Two of these ride on an upright water pipe and tell the saw that its head has reached the top or bottom of its stroke. The pipe is stainless, 26.9 outside, and moves with the head at 17 mm/s. Each collar passes an inductive sensor that stands still.

The sensor's face is 33 from the pipe's axis and 30 high; it detects mild steel at up to 10 mm. The collar must not touch it. Fitters have to set each collar by hand to within a few millimetres and lock it there, from the side away from the sensor or at right angles to it. There is no load apart from its own weight and some vibration, but it's in the spray. 120 a year.

A round collar shows the sensor the same rim at any angle, so the fitter only has to set its height and keep the screw from facing the sensor, which it would strike. It is turned from S235 bar, the mild steel that the sensor is rated for, and painted against the spray.

The diameter sets the air gap: 56 puts the rim 28 from the axis, 5 short of the sensor. That is half its rated range. The rating is for a flat plate 30 square, and a round rim 20 high is seen from less far, so the room left for a pipe that isn't quite straight is under 5. The fitter makes sure that the sensor switches when he sets the collar.

The bore is 27.5, so it slides over the 26.9 pipe by hand. One M6 thread through the wall takes a set screw that locks it on the pipe. A 20 mm screw stands about 5 proud, so it is set at right angles to the sensor.

At 20 high the collar has enough length to sit square on the pipe and to hold the thread. Both ends are chamfered 1.

CAD program (CadQuery, mm):

```python
"""Trip collar."""

import cadquery as cq

LEAD_IN = 1
TRIP_D = 56
TRIP_T = 20
PIPE_HOLE = 27.5

collar = (
    cq.Workplane("XY", origin=(0, 0, -TRIP_T / 2))
    .circle(TRIP_D / 2)
    .circle(PIPE_HOLE / 2)
    .extrude(TRIP_T)
    .faces("|Z")
    .edges()
    .chamfer(LEAD_IN)
)
collar = collar.cut(cq.Workplane("YZ").circle(6 / 2).extrude(TRIP_D))

result = collar
```
